This lever guides the heel of a pallet truck's fork as it rises, and at the same time drives a push rod that lowers the fork's rollers.

Take the pivot on the truck's frame as the datum, with the lever level at half stroke:
- frame pin at (0, 0), fork pin at (180, 0), rod pin at (162, -51.5), all Ø20 and parallel;
- at each pin the lever works between two cheeks 30 mm apart;
- each pin runs in a bush 24 mm outside and 25 mm long, with a 2 mm thrust washer on either side.

It swings 19.5° up and down. At worst the rod pushes back with 34 kN, toward the frame pin; the fork pin answers with 35 kN and the frame pin with 9 kN. The bores must be parallel, or the bushes wear at their edges. The truck works indoors, unlubricated. 300 levers a year.

All three eyes lie in one plane, so the lever can be a flat plate. The bushes are 25 mm long, and 25 mm plate supports them fully. With a washer on each side it leaves 1 mm of play in the 30 mm gap.

I wrap the outline round three eyes of R24, R20 and R26. The straight flanks between them give a triangle that is about 79 mm deep at x = 100. There the bending stress is 9,000 N x 100 mm / 26,000 mm³ = 35 MPa.

The fork pin presses toward the lever's free end, so that eye is the largest. It has 14 mm of wall, and 35,000 / (2 x 14 x 25) = 50 MPa. The rod pushes its eye into the solid plate, so 8 mm of wall is enough there.

S355 does for these stresses. The outline is laser-cut. The Ø24 seats are drilled and reamed in one jig, which keeps them parallel, and chamfered for pressing in the bushes.

The model, in CadQuery:

```python
"""Lever."""

import math
import cadquery as cq

LINK_L = 180
LINK_T = 25
BUSH_OD = 24
CRANK = (-18, -51.5)


def hull(*discs):
    """An outline wrapped round discs (x, y, radius), given anticlockwise."""
    def tangent(a, b):
        return math.atan2(b[1] - a[1], b[0] - a[0]) - math.acos((a[2] - b[2]) / math.dist(a[:2], b[:2]))

    def on(disc, angle):
        return (disc[0] + disc[2] * math.cos(angle), disc[1] + disc[2] * math.sin(angle))

    outline = cq.Workplane("XY").moveTo(*on(discs[0], tangent(discs[-1], discs[0])))
    for k, disc in enumerate(discs):
        onward = discs[(k + 1) % len(discs)]
        start, end = tangent(discs[k - 1], disc), tangent(disc, onward)
        outline = (
            outline
            .threePointArc(on(disc, start + (end - start) % math.tau / 2), on(disc, end))
            .lineTo(*on(onward, end))
        )
    return outline.close()


def link_plate(*discs):
    """A plate round its bush seats, each (x, y, radius of the eye)."""
    seats = [d[:2] for d in discs]
    return (
        hull(*discs)
        .pushPoints(seats)
        .circle(BUSH_OD / 2)
        .extrude(LINK_T)
        # Chamfers both mouths of the bores
        .edges("%CIRCLE")
        .edges(cq.selectors.RadiusNthSelector(0))
        .chamfer(0.5)
    )


result = link_plate((0, 0, 24), (LINK_L + CRANK[0], CRANK[1], 20), (LINK_L, 0, 26))
```
